A dividing head's spindle needs a rear bearing that takes about 700 N sideways and 1,000 N of pull toward the nose, turned slowly by hand and oiled from a can; 400 are needed a year. From the flat seat at the drum's rear, a 35 mm bore runs 26 mm inward and a 46 mm recess opens outward, the spindle's journal measures 27.92 mm, and a hardened washer of 28.2 × 42 mm presses toward the seat. Oil arrives through the bore's wall at a slanted mouth that reaches from 17 to 24 mm inside the seat, and the running play should end up between 0.02 and 0.08 mm.

The journal is steel and the speed low, so a plain bush of phosphor bronze does the work. It is turned from tube, with seat and bore in one chucking so that they run true to each other.

The body is 35.04 mm across, a 0.04 mm press fit. I estimate that pressing closes the 28 mm bore by 0.03 mm, which leaves 0.05 mm of play. A short taper at the leading end starts it in the bore.

The body fills the whole 26 mm seat. A shorter one could leave part of the oil mouth open past its end. A groove 4 mm wide around the outside, 16.5 to 20.5 mm from the seat, meets the mouth at any angle of the bush, and a 3 mm hole leads the oil inward.

A 42 × 3 mm flange takes the pull on about 650 mm², at 1.5 MPa. The side load gives 700/(28 × 28) = 0.9 MPa.

CAD program (CadQuery, mm):

```python
"""Rear bush."""

import cadquery as cq

OIL_WAY_D = 3
JOURNAL_D = 28
BUSH_D = 35
BUSH_L = 26
BUSH_FLANGE_T = 3
PRESS = 0.04
BUSH_GROOVE_D, BUSH_GROOVE_W, BUSH_OIL_Z = 33, 4, -18.5
REAR_D = 42
EDGE = 0.5

BUSH_R = (BUSH_D + PRESS) / 2
BUSH = [(BUSH_R - 0.3, -BUSH_L), (BUSH_R, 1 - BUSH_L), (BUSH_R, 0), (REAR_D / 2, 0), (REAR_D / 2, BUSH_FLANGE_T)]
BUSH_BORE = [
    (JOURNAL_D / 2 + EDGE, BUSH_FLANGE_T),
    (JOURNAL_D / 2, BUSH_FLANGE_T - EDGE),
    (JOURNAL_D / 2, EDGE - BUSH_L),
    (JOURNAL_D / 2 + EDGE, -BUSH_L),
]

bush = cq.Workplane("XZ").polyline(BUSH + BUSH_BORE).close().revolve(360, (0, 0, 0), (0, 1, 0))

groove = (
    cq.Workplane("XY", origin=(0, 0, BUSH_OIL_Z - BUSH_GROOVE_W / 2))
    .circle(REAR_D / 2)
    .circle(BUSH_GROOVE_D / 2)
    .extrude(BUSH_GROOVE_W)
)

oil_hole = (
    cq.Workplane("XZ", origin=(0, -BUSH_GROOVE_D / 2, BUSH_OIL_Z))
    .circle(OIL_WAY_D / 2)
    .extrude(-BUSH_R)
)

result = bush.cut(groove).cut(oil_hole)
```
